- Carries one of a seat's two runners, inboard of a frame beam and above it.
- Datum: the beam's inner face at the centre line of its T-slot, halfway along the seat's fixing.
- Beam: the face reaches 50 mm below and 36 mm above the datum. The slot takes M8 nuts anywhere along it.
- Runner: 36 mm wide, its underside 92 mm above the datum and its centre line 59 mm in from the face. It has two M8 threads, 220 mm apart, screwed from below.
- Load: 825 N down through the runner, half of a 120 kg driver at 1.4 g. With the seat fully back it acts about 200 mm behind the datum. Hard braking adds 500 N rearward, half of the 1,000 N on the pedal, about 240 mm above the runner's underside.
- Indoors; people reach past it to adjust the seat.
- 600 a year, the same part on both sides.

The runner sits above the beam and inboard of it, so an angle does the job: one upright leg on the beam's face and one flange under the runner. It is laser cut from 5 mm S355 steel and bent once, with an 8 mm inside radius.

With the seat back and the brake pressed hard, the runner presses down at its rear screw with (825 × 310 + 500 × 240) / 220 = 1,710 N. This hangs 59 mm off the face and tries to peel the angle away at the top. The upright therefore runs 35 mm below its screws, as a heel. Its broken edge leaves 34.5 mm of that to bear on the beam, so the M8 screws nearest the load pull with 1,710 × 59 / 34.5 = 2,920 N together.

The piece is 290 mm long, with three screws to the beam. If only its rear half carries the load, the section through the screw holes is 131 mm wide and sees about 180 MPa, half of the 355 MPa at which the steel yields.

The top flange reaches 79 mm in, past the runner's inner edge. Its two holes leave the screws free from below. The piece is symmetrical about its middle, so it fits either side when turned round.

People reach past it, and square corners and edges as sharp as the laser leaves them would cut a hand. Its four corners therefore have a 5 mm radius, and all edges, the holes' too, are broken by 0.5 mm.

CAD program (build123d, mm):

```python
"""Seat riser, drawn for the right side. The brief's datum lies at x = 297, y = 0, z = 72; +x points into the beam, +y forward and +z up."""

from build123d import *

ON_BASE = (Align.CENTER, Align.CENTER, Align.MIN)
CLEAR = {3: 3.4, 4: 4.5, 5: 5.5, 6: 6.6, 8: 9}
TRACK = 700
FRAME_X = TRACK / 2 - 8
BEAM_W = 45
BEAM_Z = 22
INNER_SLOT = 50
THICK_SHEET = 5
BEAM_INSIDE, INNER_SLOT_Z = FRAME_X - BEAM_W, BEAM_Z + INNER_SLOT
RISER_L = 290
RISER_TOP = 164
RISER_IN = 218
RISER_SCREWS = 220
RISER_BEND = 8
RISER_HEEL, RISER_PITCH = 35, 120  # below its screws, and between them
RISER_CORNER, RISER_BREAK = 5, 0.5  # people reach past it: the corners' radius, and what is taken off every edge
RUNNER_X = 238


def folded_section(points, t, plane, radius=None):
    """A sheet's section: points follow one face, and the metal lies to their left. Bends have one thickness of inside radius, if none is given."""
    radius = radius or t
    face = [Vector(p) for p in points]
    ways = [(b - a).normalized() for a, b in zip(face, face[1:])]
    lefts = [Vector(-w.Y, w.X) for w in ways]
    back = [p + (a + b) * (t / (1 + a.dot(b))) for p, a, b in zip(face, lefts[:1] + lefts, lefts + lefts[-1:])]
    with BuildSketch(plane) as sketch:
        with BuildLine():
            Polyline(face + back[::-1], close=True)
        make_face()
        for k, (a, b) in enumerate(zip(ways, ways[1:]), 1):
            inner, outer = (back[k], face[k]) if a.cross(b).Z > 0 else (face[k], back[k])
            fillet(sketch.vertices().sort_by_distance(inner)[0], radius)
            fillet(sketch.vertices().sort_by_distance(outer)[0], radius + t)
    return sketch.sketch


RISER_ROW, RISER_SLOT_ROW = (-RISER_SCREWS / 2, RISER_SCREWS / 2), (-RISER_PITCH, 0, RISER_PITCH)

with BuildPart() as part:
    outside = [(BEAM_INSIDE, INNER_SLOT_Z - RISER_HEEL), (BEAM_INSIDE, RISER_TOP), (RISER_IN, RISER_TOP)]
    extrude(folded_section(outside, THICK_SHEET, Plane.XZ, RISER_BEND), RISER_L / 2, both=True)
    fillet(part.edges().filter_by(Axis.Z).group_by(Axis.X)[0] + part.edges().filter_by(Axis.X).group_by(Axis.Z)[0], RISER_CORNER)
    with Locations([(RUNNER_X, y) for y in RISER_ROW]):
        Cylinder(CLEAR[8] / 2, RISER_TOP, align=ON_BASE, mode=Mode.SUBTRACT)
    with Locations(Plane.YZ), Locations([(y, INNER_SLOT_Z) for y in RISER_SLOT_ROW]):
        Cylinder(CLEAR[8] / 2, FRAME_X, align=ON_BASE, mode=Mode.SUBTRACT)
    chamfer(part.edges().filter_by(GeomType.CIRCLE), RISER_BREAK)  # the straight edges follow, as they run on smoothly from the arcs

result = part.part
```
